Please design one end piece that fits both ends of the crusher's rotor shaft. It clamps what sits on the shaft, and lets a fitter turn the stopped rotor by hand with a bar.

Datum is the face that it clamps:

- **Bearing end:** a spacer ring, 150 inside and 240 outside. The 150 shaft stands 13 proud of it.
- **Pulley end:** a hub, 150 inside and 260 outside. The shaft stands 11 proud.

Both shaft ends have three M16 threads, 40 deep, on a circle of 80. The screws are M16 x 55 with heads 10 high.

At the pulley end the belt guard's cover lies 63 from the datum. At the bearing end nothing covers the wheel, and a platform where people stand starts 43 from the datum, 180 below the shaft's axis. The rotor runs at 620 rpm, outdoors in dust and rain. With two per machine and 40 machines, that makes 80 a year.

The clamping force has to reach the ring or the hub, never the shaft's end. So the back has a recess 14 deep. It leaves 1 to the shaft at the bearing end and 3 at the pulley end, and one piece serves both. At 150.2 the recess also centres the wheel on the shaft.

I turn it from S355, 250 across, and mill the sockets afterwards. Three 18 holes take the screws, which reach 35 and 33 into the shaft.

For turning by hand there are three curved sockets in the face, 38 wide and 12 deep, with spokes about 25 wide between them. A plain bar gets no leverage there: it meets the socket's end on one side only and swivels, so 500 N gives just 500 x 0.078 = 39 N m. So I ask the designer of the machine's tools for a bar with two pegs, one for each machine: flat S355 of 50 x 15, 1200 long, with the first peg 60 from its end. The pegs are 36 thick, 25 long and 135 apart; the bar lies across the rim, and they press on the ends of two sockets. At 1 m, 500 N then gives 500 N m, with 75 MPa in the bar.

A rim stands 15 above the face. The screw heads are 10 high, so nothing sticks out beyond it while the rotor spins. That doesn't make the open wheel at the bearing end safe: its sockets and screw heads can still catch a shoe or a sleeve from the platform. So I ask the designer of the bearing housing for a fixed cover of 3 sheet, 280 inside and 63 from the datum, which comes off only with a spanner. Four M10 screws hold it to the housing's face, 7 behind the datum, so it is 70 deep inside. It clears the wheel by 15 all round and the platform's height by 37. The rotor may run only with this cover on, and it can't go on while the bar is in the sockets. The whole wheel reaches 48 from the clamped face, 15 short of the guard's cover. The model below is the wheel alone; the bar and the bearing end's cover are pieces of their own.

The part in build123d (millimetres):

```python
"""Barring wheel. Turns the rotor by hand, and holds bearing and pulley on their seats.

The clamped face lies at z = -13; z = 0 is the shaft's end at the bearing end, and the sockets face up.
"""

import math
from build123d import *

UP = (0, 0, 1)


def facing(point, way):
    """A place whose z axis points the given way."""
    return Location(Plane(point, x_dir=(0, 1, 0) if abs(way[0]) > 1e-9 else (1, 0, 0), z_dir=way))


def on_top(spots, z, way=UP):
    """Places at (x, y) spots on the plane z."""
    return [facing((x, y, z), way) for x, y in spots]


def polar(radius, angle, centre=(0, 0)):
    return (centre[0] + radius * math.cos(math.radians(angle)), centre[1] + radius * math.sin(math.radians(angle)))


def circle_of(diameter, count, start=0, centre=(0, 0)):
    return [polar(diameter / 2, start + 360 * k / count, centre) for k in range(count)]


def row(first, step, count):
    return [first + step * k for k in range(count)]


FREE_M16 = 18
BEARING_Y = 770
LABYRINTH_END = 87
WHEEL_BOLTS = circle_of(80, 3, 90)
SHAFT_NEAR = 870
SHAFT_END_D = 150
WHEEL_BACK = BEARING_Y + LABYRINTH_END - SHAFT_NEAR
BARRING_WHEEL_OUTLINE = [(0, 1), (SHAFT_END_D / 2 + 0.1, 1), (SHAFT_END_D / 2 + 0.1, WHEEL_BACK), (125, WHEEL_BACK), (125, 35, 6), (105, 35, 6), (105, 20), (0, 20)]
BAR_SOCKET_R, BAR_SOCKET_STARTS, BAR_SOCKET_ARC = 78, row(-66, 120, 3), 72
BAR_SOCKET_D, BAR_SOCKET_DEPTH = 38, 12


def outline(corners, mode=Mode.ADD):
    """A polygon; a corner (u, v, radius) is rounded."""
    edges, stops = [], []
    for before, corner, after in zip(corners[-1:] + corners[:-1], corners, corners[1:] + corners[:1]):
        here = Vector(*corner[:2])
        if len(corner) > 2 and corner[2]:
            back, on = (Vector(*before[:2]) - here).normalized(), (Vector(*after[:2]) - here).normalized()
            half = math.acos(back.dot(on)) / 2
            reach = corner[2] / math.tan(half)
            stops.append((here + back * reach, here + (back + on).normalized() * corner[2] * (1 / math.sin(half) - 1), here + on * reach))
        else:
            stops.append((here,))
    for stop, following in zip(stops, stops[1:] + stops[:1]):
        if len(stop) == 3:
            edges.append(Edge.make_three_point_arc(*stop))
        if (following[0] - stop[-1]).length > 1e-6:
            edges.append(Edge.make_line(stop[-1], following[0]))
    face = Face(Wire(edges))
    add(face if face.normal_at().Z > 0 else -face, mode=mode)


def drill(places, diameter, depth):
    """Holes that go down the z axis of each place."""
    with Locations(*places):
        Cylinder(diameter / 2, depth, align=(Align.CENTER, Align.CENTER, Align.MAX), mode=Mode.SUBTRACT)


with BuildPart() as part:
    with BuildSketch(Plane.XZ):
        outline(BARRING_WHEEL_OUTLINE)
    revolve(axis=Axis.Z)
    with BuildSketch(Plane.XY.offset(20)):  # bar sockets between three spokes
        for start in BAR_SOCKET_STARTS:
            SlotArc(Edge.make_circle(BAR_SOCKET_R, start_angle=start, end_angle=start + BAR_SOCKET_ARC), BAR_SOCKET_D)
    extrude(amount=-BAR_SOCKET_DEPTH, mode=Mode.SUBTRACT)
    drill(on_top(WHEEL_BOLTS, 20), FREE_M16, 20)

result = part.part
```
